A prosthetic hand wears a soft glove over its mechanism. This part fills out the thumb side of the palm and keeps the glove off the gears.

- Datum: wrist face; x to the knuckles, y to the palm, z to the thumb. The glove's inner surface comes as a file.
- Gear sector: tip radius 25 mm about (84, -3), z 24.2 to 30.2.
- Thumb: swings 46° about (42, 22); its pivot screw's head ends at z 34.7.
- A metal bridge, top at z 37.6, has M2.5 threads through its 4 mm at (60.9, 16.1) and (54.3, 3.7).
- A palm plate lies from z 19 to 24; beside the gear its edge runs from (72, 23) to (77, 16.8).
- Neighbouring shells end at x 26, y 0 and z 12. The fingers need the room beyond x 92.
- Held objects press on it, with up to about 130 N.
- It comes off for service. 25 a year.

The outside must match the glove and the inside must miss a moving gear and thumb. Sintered PA12 makes both surfaces in one piece without a mould.

The wall is 1.6 mm and follows the glove's inner surface from x 26.2 to 92, with 0.2 mm at the seams to the shells at x 26 and z 12. An opening on the palm side, up to z 35.5, frees the thumb's swing and clears its pivot screw by 0.8 mm.

A thin shell alone would sag on to the teeth when an object is squeezed, so it is propped at three places. Two posts, 7.2 mm in diameter, stand on the bridge and take the M2.5 screws, with 4.2 mm of nylon under the heads. Beside the teeth, from x 72 to 77, a foot meets the edge of the palm plate. The screw heads sit in 5.1 mm wells, so they don't rub the glove.

The model, in CadQuery:

```python
"""Gear guard."""

import math
import cadquery as cq

GLOVE_WALL = 1.8
INNER_WALL = 1.6
PALM_DOME = 24
PALM_LEAN = 3
PALM_END = 92
GLOVE = [*[(x, -r, r, -r, r, 2, 0) for x, r in ((-208, 40), (-178, 39.7), (-145, 37.8), (-93, 35.2), (-48, 33), (-8, 31.4))],
         (10, -30, 32, -31, 34, 2.1, 1), (30, -26, 37, -35, 43, 2.3, 4), (50, -23, 40, -37.5, 49, 2.5, 7), (70, -21, 35, -37.5, 48.5, 2.7, 8.5), (108, -17.5, 28, -35, 45, 2.8, 8.5)]
FINGER_PIVOT, MOTOR_BEARING = (84, -3), 154
PALM_PLATES = (-12.8, 19)
UPPER_PALM_T = 5
GRIP_MODULE = 0.7
GRIP_TEETH = (14, 70)
GRIP_CENTRES = GRIP_MODULE * sum(GRIP_TEETH) / 2
BRIDGE_Z = (33.6, 37.6)
BRIDGE_DOWEL = (15, 49)
GUARD_SEAM = 12
GUARD_START, GUARD_SCREW, GUARD_SEAT = 26, (7, 62), 41.8  # the guard closes the palm over the gears; its screws stand at this radius and angle about the motor
GUARD_FOOT = (72, 77)  # beside the teeth it rests on the upper plate's edge
THUMB_GAP, THUMB_GAP_TOP = [(20, 14), (47, 14), (72, 38), (72, 60), (20, 60)], 35.5
CLEAR = {2: 2.4, 2.5: 2.9, 3: 3.4, 4: 4.5, 5: 5.5}


def section(x, y0, y1, z0, z1, n, mid, spans=12):
    """The outline across X at x: y0 to y1 wide at height mid, z0 to z1 high. n: 2 an ellipse, 3 full, 6 nearly square."""
    y, half, edges = (y0 + y1) / 2, (y1 - y0) / 2, []
    for high in (z1 - mid, z0 - mid):
        turns = [k * math.pi / 400 for k in range(401)]
        rise = [abs(math.sin(t)) ** (2 / n) if 0 < k < 400 else 0 for k, t in enumerate(turns)]
        fine = [cq.Vector(x, y + half * math.copysign(abs(math.cos(t)) ** (2 / n), math.cos(t)), mid + high * r) for t, r in zip(turns, rise)]
        run = [0]
        for a, b in zip(fine, fine[1:]):
            run.append(run[-1] + (b - a).Length)
        points = [fine[0]]
        for k in range(1, spans):
            s = run[-1] * k / spans
            i = sum(r <= s for r in run) - 1
            points.append(fine[i] + (fine[i + 1] - fine[i]) * ((s - run[i]) / (run[i + 1] - run[i])))
        points.append(fine[-1])
        ways = [cq.Vector(0, 0, way * high).normalized() * (run[-1] / spans) for way in (1, -1)]
        edges.append(cq.Edge.makeSpline(points, tangents=ways, parameters=list(range(spans + 1)), scale=False))
    return cq.Wire.assembleEdges(edges)


def domed(row, depth, lean):
    """Rows that close an end over depth, with its crown moved by lean."""
    x, y0, y1, z0, z1, n, mid = row
    y = (y0 + y1) / 2
    return [(x + depth * (1 - math.sqrt(1 - f * f)), y + (y0 - y) * f + lean * (1 - f), y + (y1 - y) * f + lean * (1 - f), mid + (z0 - mid) * f, mid + (z1 - mid) * f, n, mid)
            for f in (0.12, 0.2, 0.3, 0.4, 0.5, 0.6, 0.7, 0.8, 0.87, 0.93, 0.97, 0.99, 1)]


def even(rows, step):
    """Rows at even steps, on curves that pass through the given ones and never overshoot them."""
    steps = [math.hypot(b[0] - a[0], max(abs(v - u) for u, v in zip(a[1:5], b[1:5]))) for a, b in zip(rows, rows[1:])]
    rates = [[(v - u) / h for u, v in zip(a, b)] for a, b, h in zip(rows, rows[1:], steps)]
    slopes = [rates[0], *([2 * p * q / (p + q) if p * q > 0 else 0 for p, q in zip(a, b)] for a, b in zip(rates, rates[1:])), rates[-1]]
    out, count = [], max(round(sum(steps) / step), 8)
    for i in range(count):
        s, k = i * sum(steps) / (count - 1), 0
        while k < len(steps) - 1 and s > steps[k]:
            s, k = s - steps[k], k + 1
        t, h = s / steps[k], steps[k]
        out.append([(1 + 2 * t) * (1 - t) ** 2 * a + t * (1 - t) ** 2 * h * p + t * t * (3 - 2 * t) * b + t * t * (t - 1) * h * q
                    for a, b, p, q in zip(rows[k], rows[k + 1], slopes[k], slopes[k + 1])])
    return out


def lofted(rows, wall, dome, lean, past=1.0, step=15):
    """The room inside a wall, along X through rows (x, y0, y1, z0, z1, n, mid).
    It runs past the open end; dome closes its far end."""
    near = [(rows[max(k - 1, 0)], rows[min(k + 1, len(rows) - 1)]) for k in range(len(rows))]
    rows = [(r[0], *(r[i] + wall * math.hypot(1, (b[i] - a[i]) / (b[0] - a[0])) * (1 if i % 2 else -1) for i in range(1, 5)), *r[5:]) for r, (a, b) in zip(rows, near)]
    rows[0] = (rows[0][0] - past, *rows[0][1:])
    rows[-1] = (rows[-1][0] - wall, *rows[-1][1:])
    rows = rows[:-1] + domed(rows[-1], wall - dome, lean)[::-1]
    return cq.Workplane(obj=cq.Solid.makeLoft([section(*r) for r in even(rows, step)]))


def polar(radius, angle, about=(0, 0)):
    return about[0] + radius * math.cos(math.radians(angle)), about[1] + radius * math.sin(math.radians(angle))


def pegs(places, d, z0, z1):
    """Cylinders between two heights at points."""
    return cq.Workplane(origin=(0, 0, z0)).pushPoints(places).circle(d / 2).extrude(z1 - z0)


def block(xs, ys, zs):
    """A box between limits."""
    return cq.Workplane(origin=(xs[0], ys[0], zs[0])).box(xs[1] - xs[0], ys[1] - ys[0], zs[1] - zs[0], centered=False)


def palm(wall):
    return lofted(GLOVE, wall, PALM_DOME, PALM_LEAN, step=10)


GRIP_MOTOR = polar(GRIP_CENTRES, MOTOR_BEARING, FINGER_PIVOT)
DOWEL = polar(*BRIDGE_DOWEL, GRIP_MOTOR)
UPPER_CORNER = (DOWEL[0] - 3, DOWEL[1], 7)
GUARD_SCREWS = [polar(GUARD_SCREW[0], GUARD_SCREW[1] + half, GRIP_MOTOR) for half in (0, 180)]
PALM_TOP = PALM_PLATES[1] + UPPER_PALM_T

# the upper plate's edge runs straight from the fingers' pivot to the corner, 7 outside both
slope = (UPPER_CORNER[1] - FINGER_PIVOT[1]) / (UPPER_CORNER[0] - FINGER_PIVOT[0])
edge_x, edge_y = polar(UPPER_CORNER[2], math.degrees(math.atan(slope)) + 90, FINGER_PIVOT)
foot_edge = [(x, edge_y + 0.1 + (x - edge_x - 0.1) * slope) for x in GUARD_FOOT]

posts = pegs(GUARD_SCREWS, 7.2, BRIDGE_Z[1], BRIDGE_Z[1] + 20)
foot = (
    cq.Workplane(origin=(0, 0, PALM_PLATES[1]))
    .polyline([*foot_edge, (GUARD_FOOT[1], 60), (GUARD_FOOT[0], 60)])
    .close()
    .extrude(PALM_TOP - 1 - PALM_PLATES[1])
)
hand_room = palm(GLOVE_WALL + INNER_WALL).cut(posts).cut(foot)
thumb_gap = cq.Workplane(origin=(0, 0, GUARD_SEAM)).polyline(THUMB_GAP).close().extrude(THUMB_GAP_TOP - GUARD_SEAM)

result = (
    palm(GLOVE_WALL)
    .intersect(block((GUARD_START + 0.2, PALM_END), (0.1, 60), (GUARD_SEAM + 0.2, 60)))
    .cut(hand_room)
    .cut(thumb_gap)
    .cut(pegs(GUARD_SCREWS, CLEAR[2.5], BRIDGE_Z[1], GUARD_SEAT))
    .cut(pegs(GUARD_SCREWS, 5.1, GUARD_SEAT, 60))
)
```
